Two upright box rails are tied together at the top by a bar behind them. The bar cannot lie directly on the rails, because each has a rib on both rear corners. One of these parts goes between the bar and each rail. Heights are from the bar's lower edge, widths from the rail's centreline.

- Rail: flat rear face, clear to 20 mm either side; the ribs stand 6.4 mm proud of it. The rail ends at 62 mm height.
- Tie bar: 54 mm high, 12 mm thick, flat on the side that faces the rail.
- Two M6 screws pass through bar, part and rail wall, on the centreline at heights 12 and 42 mm.
- Load: clamping by the screws, and the carriage running up against the bar with up to 1,080 N, shared by both rails.
- Outdoors and wet. 80 pieces a year.

The part is packing first of all, so its thickness comes from the ribs: 8 mm of plate holds the bar 1.6 mm clear of them. It is 32 mm wide at the foot and at most 34 mm along the rail, inside the 40 mm flat.

Each rail takes 540 N when the carriage meets the bar. Over two screws that is 270 N on a 6.6 mm hole in 8 mm steel, about 5 MPa, so strength decides nothing here. S235 plate does, and the same blank turned over serves the other rail.

Above the rail the plate runs on into a horn that leans outward, to 34 mm from the centreline and 108 mm high. Its corners are rounded by 4 to 10 mm.

The outline is cut by laser and the two screw holes are drilled. Then the part is painted all over, edges and holes too, because bare S235 would rust in the wet.

The model, in build123d:

```python
"""Top lug."""

from functools import cache
from build123d import *

X, Y, Z = Vector(1, 0, 0), Vector(0, 1, 0), Vector(0, 0, 1)
LUG_T = 8
LUG_SCREWS = (12, 42)
CLEAR = {3: 3.4, 4: 4.5, 5: 5.5, 6: 6.6, 8: 9, 10: 11, 12: 13.5}
DOWN = (Align.CENTER, Align.CENTER, Align.MAX)
CUT = Mode.SUBTRACT


def at(point, up=Z, along=None):
    """A place whose z points along up, and whose x along along."""
    up = Vector(up)
    return Plane(Vector(point), x_dir=along or (Y if abs(up.X) > 0.9 else X - up * up.X), z_dir=up).location


def on(points, up=Z):
    return Locations(*[at(p, up) for p in points])


def outline(*corners, plane=Plane.XY):
    """A polygon; a third number rounds that corner."""
    points = [c[:2] for c in corners]
    if sum(a[0] * b[1] - b[0] * a[1] for a, b in zip(points, points[1:] + points[:1])) < 0:
        points.reverse()
    with BuildSketch(plane) as sketch:
        Polygon(*points, align=None)
        for x, y, radius in (c for c in corners if len(c) > 2):
            fillet(sketch.vertices().sort_by_distance((x, y, 0))[0], radius)
    return sketch.sketch


def hole(d, depth):
    Cylinder(d / 2, depth, align=DOWN, mode=CUT)


@cache
def make_top_lug():
    with BuildPart() as lug:
        extrude(outline((-16, 0, 3), (16, 0, 3), (18, 68, 10), (34, 90, 4), (34, 108, 4), (20, 108, 4), (17, 88, 10), (4, 61, 6), (-16, 58, 3)), LUG_T)
        with on([(0, z, LUG_T) for z in LUG_SCREWS]):
            hole(CLEAR[6], LUG_T)
    return lug.part


result = make_top_lug()
```
